A welding robot's base has a window at the rear, 196 wide and 96 high. Design the plate that closes it and carries the electrical entry. Datum: the window's middle, x to the right seen from inside.

- Base: M5 threads at (±109, ±57) and (28, ±57). The face around the window is 236 × 140 mm. A foam gasket on 2 mm spacer rings lies between.
- Motor socket, outside: cut-out 35 × 82, M4 screws on 32 × 103.
- Signal socket, outside: cut-out 35 × 62, M4 screws on 32 × 83. Both sockets are 57 wide over their levers, have 4 mm flanges, and earth through the plate.
- Inside: a 76 × 50 board on M3 standoffs at 68 × 42, and a battery 56 × 20 with M3 screws 66 apart.

Fitters lever heavy plugs home by hand and take the plate off to change the battery. Workshop dust must stay out. 300 a year.

The plate has to seal, conduct and hold threads, since nuts behind it would be awkward. I laser-cut it from 5052 aluminium, 6 mm thick, then drill and tap it in a jig. That gives the M4 screws 1.5 diameters of thread. M4 × 10 screws through the 4 mm flanges end flush, which matters because the motor socket's screws lie over the gasket, outside the window.

The plate is 234 × 130 mm with 5 mm corners, just inside the base's face. The sockets stand side by side at x = -76 and -6. Their levers are then 70 - 57 = 13 mm apart. Board and battery share the right side, at (54, 16) and (54, -26), with 7 mm between them, so the battery can be reached without moving the board.

The metal stays bare. Paint or anodising would break the sockets' earth path.

CAD program (CadQuery, mm):

```python
"""Socket plate, seen from inside: x to the right, y up. The window's middle is at (0, 70); z = 0 is the outer face, z = 6 the inner one."""

import cadquery as cq

CLEAR = {5: 5.5}

SOCKET_Z = 70
SOCKET_PLATE_T = 6
SOCKET_PLATE = (234, 130)
# A heavy-duty connector's bulkhead housing: its place on the plate, the cut-out, the screws' pattern
SOCKETS = MOTOR_SOCKET, SIGNAL_SOCKET = ((-76, SOCKET_Z), (35, 82), (32, 103)), ((-6, SOCKET_Z), (35, 62), (32, 83))
BOARD_AT = (54, 86)
BOARD_HOLES = (68, 42)
BATTERY_AT = (54, 44)
BATTERY_HOLES = 66

plate = (
    cq.Workplane("XY", origin=(0, SOCKET_Z, 0))
    .box(*SOCKET_PLATE, SOCKET_PLATE_T, centered=(True, True, False))
    .edges("|Z")
    .fillet(5)
)

# Clearance holes for the plate's own screws
plate = (
    plate.faces(">Z")
    .workplane(origin=(0, SOCKET_Z, 0))
    .rarray(218, 114, 2, 2)
    .hole(CLEAR[5])
    .faces(">Z")
    .workplane(origin=(28, SOCKET_Z, 0))
    .rarray(1, 114, 1, 2)
    .hole(CLEAR[5])
)

# Sockets: cut-out and M4 screws
for at, cut_out, holes in SOCKETS:
    window = (
        cq.Workplane("XY", origin=(*at, 0))
        .rect(*cut_out)
        .extrude(SOCKET_PLATE_T)
        .edges("|Z")
        .fillet(2)
    )
    plate = (
        plate.cut(window)
        .faces(">Z")
        .workplane(origin=(*at, 0))
        .rarray(*holes, 2, 2)
        .hole(4)
    )

# M3 screws of the board and the battery
plate = (
    plate.faces(">Z")
    .workplane(origin=(*BOARD_AT, 0))
    .rarray(*BOARD_HOLES, 2, 2)
    .hole(3)
    .faces(">Z")
    .workplane(origin=(*BATTERY_AT, 0))
    .rarray(BATTERY_HOLES, 1, 2, 1)
    .hole(3)
)

result = plate
```
